Upright guide rods of 45 mm diameter, 13 kg each, are gripped near both ends between a fixed block and this part, the loose half of the clamp. The block is 44 mm high and its face lies on the rod's axis, with M12 threads 38 mm to either side. On one side a shoulder of the block juts forward 53 mm from the axis, and the inner corner at its root is rounded to 8.5 mm. The clamps alone keep the rod from sliding down under its 130 N and the drag of a guard that runs on it in abrasive dust. There is 100 mm of free room in front of the axis. With two rods on each of 40 machines, the need is 160 a year.

Friction has to hold the rod, so the screws must press on the rod and not on the block. The cap's 45 mm hollow is centred on the rod, but its face stops 1 mm short of the block's. That gap stays open when the screws are tight.

The cap is 104 x 37 x 44 mm, as high as the block. In front of the rod 15.5 mm of steel remains, and 38 - 22.5 - 6.75 = 8.75 mm between the hollow and each 13.5 mm screw hole. The screw heads sit in counterbores 12 mm deep.

One end lies 1 mm from the block's shoulder. I round that corner to 8 mm, because a square one would foul the 8.5 mm radius at the shoulder's root before the cap reached the rod.

The shape is a plain block with a few cuts, so I mill it from C45, which needs no tooling at 160 a year. It is then plated.

CAD program (FreeCAD, mm):

```python
"""Rod cap."""

import FreeCAD as App
import Part
from FreeCAD import Vector

Y = Vector(0, 1, 0)
ROD_D = 45
ROD_BLOCK_H = 44
CLEAR = {3: 3.4, 4: 4.5, 5: 5.5, 6: 6.6, 8: 9, 10: 11, 12: 13.5, 16: 17.5}
CAP = {3: (5.5, 2.5), 4: (7, 3), 5: (8.5, 4), 6: (10, 5), 8: (13, 6), 10: (16, 8), 12: (18, 10), 16: (24, 14)}


def upright_edge(shape, x, y):
    """The edge along z at (x, y), centred on z = 0."""
    return [e for e in shape.Edges if e.CenterOfMass.distanceToPoint(Vector(x, y, 0)) < 1e-4]


def clearance(d, grip, way, at, sink):
    """Clearance holes for a pattern, with the heads sunk by sink."""
    holes = []
    for p in at:
        holes.append(Part.makeCylinder(CLEAR[d] / 2, grip, p, way))
        holes.append(Part.makeCylinder(CAP[d][0] / 2 + 1, sink, p, -way))
    return holes


ROD_CAP_SCREWS = [Vector(-38, -26, 0), Vector(38, -26, 0)]

part = Part.makeBox(104, 37, ROD_BLOCK_H, Vector(-52, -38, -ROD_BLOCK_H / 2))
part = part.makeFillet(3, upright_edge(part, 52, -38))
part = part.makeFillet(8, upright_edge(part, -52, -1))
part = part.cut(Part.makeCylinder(ROD_D / 2, ROD_BLOCK_H, Vector(0, 0, -ROD_BLOCK_H / 2)))
for hole in clearance(12, 26, Y, ROD_CAP_SCREWS, sink=12):
    part = part.cut(hole)

result = part.removeSplitter()
Part.show(result)
```
